An air actuator on the back of the thumb must lengthen under pressure and shorten under suction.

Datum: its root, distances along its axis.

- Root holder: wall from -0.8 to 1.6 mm with a 10 mm round seat, open sideways to 8.4 mm. Behind it there is room to -11 mm.
- Four clips, 7 mm long, centred at 20, 40, 60 and 80 mm, with the same seat.
- Tip holder: wall from 96.5 to 98.9 mm, seat 8 mm, opening 6.8 mm; room beyond to 105 mm, under a roof 5 mm above the axis that curves down to the far end.
- At rest the axis bends 9, 11, 9, 12 and 10° between successive holders.
- A strip lies 11.5 mm below the axis.
- Air enters at the root through a fitting with a 7.1 mm shank, from -10.8 to -3.4 mm.
- Thrust: at least 10 N at +80 kPa, and a pull of 6 N at -50 kPa.
- Total stroke 22 mm, 125,000 cycles.
- 30,000 a year.

A stroke of 22 mm must come from the ribbed lengths in the five gaps between the holders, 12.8 mm each and 64 mm in all. That is 34%, so the wall has to fold, not stretch. Each gap gets four V ribs, 17.5 mm over the crests, with a 0.3 mm wall. The effective area is 142 mm²: 11.4 N at +80 kPa and 7.1 N at -50 kPa, both at the resting length. The ribs are also a spring of about 0.15 N/mm. Over the 22 mm from end to end it takes 3.4 N, and the two forces have only 1.4 and 1.1 N to spare, so toward the ends of the stroke the part as drawn falls short. To hold 10 and 6 N over the whole stroke, the crests must grow to 19 mm: that gives 12.7 and 7.9 N at rest, on softer ribs.

Blow moulding in LDPE needs no core behind the ribs. Crests have a 0.6 mm outside radius, which leaves a 0.3 mm round inside, where the wall flexes at every stroke. Hoop stress at a crest is 0.08 x 8.75 / 0.3 = 2.3 MPa.

A 12 mm collar behind the root wall and a 9.6 mm knob beyond the tip wall take the pull of suction. The blow neck, 6.6 mm in bore, becomes the inlet, and the shank stretches it to seal.

The cavity has the resting bends, so the parison must be laid along it. Wall thickness and cycle life are still to be tested.

The part in CadQuery (millimetres):

```python
"""Thumb bellows."""

import math
import cadquery as cq

PITCH, NECK_L = 20, 7.2
NECK_D = 10
SECTION = PITCH - NECK_L
RIBS, CREST_D, ROOT_R = 4, 17.5, 0.3
BELLOWS_WALL = 0.3
CREST_R = 2 * BELLOWS_WALL  # it leaves a round inside the crest, which flexes at every stroke
COLLAR_D, COLLAR_END, COLLAR_CONE = 12, -0.6, 1.2  # a collar behind the first neck takes the pull of suction
TIP_NECK_D = 8
KNOB_D = 9.6
TIP_L = 3.3
INLET_D, INLET_L = 7.2, 6.1  # the blow neck is the inlet; it is trimmed square to the line from root to tip, and its slant leads the barb in
ROOT_BEND = 9
BENDS = {  # degrees by which each ribbed section is bent on the relaxed hand
    "Finger": (ROOT_BEND, 20, 7, 8, 8, 7, 7),
    "Little": (ROOT_BEND, 8, 10, 10, 8, 8),
    "Thumb": (ROOT_BEND, 11, 9, 12, 10),
}
CLIP_L = 7
BLOCK_END = 2.4
SEAT = cq.Location((0, -1.9, 0))  # root block and inlet stand back from the first ribs


def point(place, x=0, y=0, z=0):
    return (place * cq.Location((x, y, z))).toTuple()[0]


def along(neck, bend, s):
    """The frame s mm into the ribbed section that follows this neck."""
    radius = SECTION / math.radians(bend)
    turn = cq.Location((0, 0, 0), (1, 0, 0), -bend * s / SECTION)
    return neck * cq.Location((0, NECK_L / 2, -radius)) * turn * cq.Location((0, 0, radius))


def necks(kind):
    """The frames of the root block, each clip and the tip anchor."""
    frames = [cq.Location()]
    for bend in BENDS[kind]:
        frames.append(along(frames[-1], bend, SECTION) * cq.Location((0, NECK_L / 2, 0)))
    return frames


def chord(kind):
    """A bellows' own frame: y runs from its root to its tip."""
    _, y, z = point(necks(kind)[-1])
    return cq.Location((0, 0, 0), (1, 0, 0), round(math.degrees(math.atan2(z, y))))


def rib_rounds(next_neck, wall):
    """The roots and crests of one section: place along it, radius to the round's centre, its own radius (negative in a root), and the slopes of its flanks; with a wall, those inside."""
    crest = (CREST_D / 2 - CREST_R, CREST_R - wall)
    root, last = ((d / 2 + ROOT_R, -ROOT_R - wall) for d in (NECK_D, next_neck))
    rounds = [(k * SECTION / RIBS / 2, *(crest if k % 2 else root)) for k in range(2 * RIBS)] + [(SECTION, *last)]
    slopes = [math.atan2(b[0] - a[0], b[1] - a[1]) - math.acos((a[2] - b[2]) / math.dist(a[:2], b[:2])) for a, b in zip(rounds, rounds[1:])]
    return [(*row, *flanks) for row, flanks in zip(rounds, zip([0, *slopes], [*slopes, 0]))]


def hoop(place, r, y):
    """A circle about the y axis of this place."""
    return cq.Edge.makeCircle(r).moved(place * cq.Location(cq.Plane.named("XZ", (0, y, 0))))


def rib_round(start, middle, end):
    """The skin of one root or crest: an arc turned about the y axis."""
    ring = cq.Workplane("XY").moveTo(*start).threePointArc(middle, end).close().revolve(360, (0, 0, 0), (0, 1, 0))
    return ring.faces("%TORUS").val()


def bellows_body(kind, wall=0.0):
    """The bellows' outside, or with a wall the air inside it: V ribs, whose straight flanks meet in small rounds."""
    to_chord = chord(kind).inverse
    frames, shoulder = [to_chord * f for f in necks(kind)], CLIP_L / 2 - BLOCK_END - 0.1 - 0.7 * wall
    collar = COLLAR_END + 0.6 * wall
    root = ((-2 * INLET_L - wall, INLET_D), (collar - COLLAR_CONE, INLET_D), (collar, COLLAR_D), (shoulder - 0.6, COLLAR_D), (shoulder, NECK_D))
    skin, runs = [], [[hoop(frames[0] * SEAT, d / 2 - wall, y) for y, d in root]]
    for neck, bend in zip(frames, BENDS[kind]):
        for s, centre, radius, before, after in rib_rounds(TIP_NECK_D if neck is frames[-2] else NECK_D, wall):
            place = along(neck, bend, s)
            arc = [(centre + radius * math.cos(a), radius * math.sin(a)) for a in (before, (before + after) / 2, after)]
            skin.append(rib_round(*arc).moved(place))
            runs[-1].append(hoop(place, *arc[0]))
            runs.append([hoop(place, *arc[-1])])
    tip = ((-shoulder, TIP_NECK_D), (0.5 - shoulder, KNOB_D), (0.5 - wall / 3, KNOB_D), (TIP_L - 1 - wall / 2, TIP_NECK_D - 0.6), (TIP_L - wall, KNOB_D / 2))
    runs[-1] += [hoop(frames[-1], d / 2 - wall, y) for y, d in tip]
    skin += [cq.Face.makeRuledSurface(a, b) for run in runs for a, b in zip(run, run[1:])]
    skin += [cq.Face.makeFromWires(cq.Wire.assembleEdges([end])) for end in (runs[0][0], runs[-1][-1])]
    return cq.Workplane(obj=cq.Solid.makeSolid(cq.Shell.makeShell(skin)).fix())


def neck_trim(kind):
    """What is cut off a bellows' blow neck."""
    end = point(chord(kind).inverse * SEAT, y=-INLET_L)[1]
    return cq.Workplane("XY").box(2 * PITCH, PITCH, 2 * PITCH, centered=(True, False, True)).translate((0, end - PITCH, 0))


kind = "Thumb"

result = (
    bellows_body(kind)
    .cut(bellows_body(kind, BELLOWS_WALL), clean=False)
    .cut(neck_trim(kind), clean=False)
)
```
